- A plastic fan wheel is pressed on a motor's steel shaft. Its grip will relax with heat and age. This part stops the wheel creeping off the end.
- Shaft: 7.95 mm, with a flat 3.175 mm from the axis along all of this stretch. No groove or thread. It stands 3.5 mm above the seat and has a chamfered tip.
- Seat: a flat-bottomed recess in the hub's top, 12.4 mm across and 0.6 deep.
- The part is pushed on from the free end, at any angle to the flat, and must keep some pressure on the hub.
- The wheel weighs about 0.13 kg and turns at about 3,000 rpm in damp air, from -30 to +60 °C.
- It need not come off again.
- 100,000 a year.

With no groove in the shaft, the clip has to bite on a plain surface. It is a disc of 0.4 mm stainless spring strip (301), which needs no plating in damp air and can be stamped.

The 7.7 mm bore is 0.25 mm smaller than the shaft. Four 1.2 mm notches divide its edge into tabs, and the tabs rise 0.3 mm as a shallow cone. Pushed on, they spring open and slide. Pulled back, they dig in and try to flatten, which tightens them. A tab that stands over the flat hardly touches, and the others still hold.

The outer rim, from 9.6 to 12 mm, stays flat and lies in the recess with 0.2 mm of play all round. The clip is pressed down until its rim bears on the hub, so the cone stays slightly sprung and follows the plastic as it settles.

The part in FreeCAD (millimetres):

```python
"""Hub clip."""

import FreeCAD as App
import Part
from FreeCAD import Vector

CLIP_D = 12
CLIP_T = 0.4
CLIP_CONE = 9.6
CLIP_RISE = 0.3
CLIP_BORE = 7.7
CLIP_NOTCH = 1.2
CLIP_NOTCH_R = 4.2


def clip_line():
    """The underside of the hub clip, from its rim to the tips of its tabs."""
    return [(CLIP_D / 2, 0), (CLIP_CONE / 2, 0), (CLIP_BORE / 2, CLIP_RISE)]


notch = Part.makeCylinder(CLIP_NOTCH / 2, 2, Vector(CLIP_NOTCH_R, 0, -1))
notches = [
    notch.rotated(Vector(0, 0, 0), Vector(0, 0, 1), angle)
    for angle in (0, 90, 180, 270)
]

outline = clip_line() + [(r, z + CLIP_T) for r, z in reversed(clip_line())]
points = [Vector(r, 0, z) for r, z in outline]
profile = Part.Face(Part.makePolygon(points + points[:1]))

clip = profile.revolve(Vector(0, 0, 0), Vector(0, 0, 1), 360)
clip = clip.cut(notches).removeSplitter()

result = clip
Part.show(result)
```
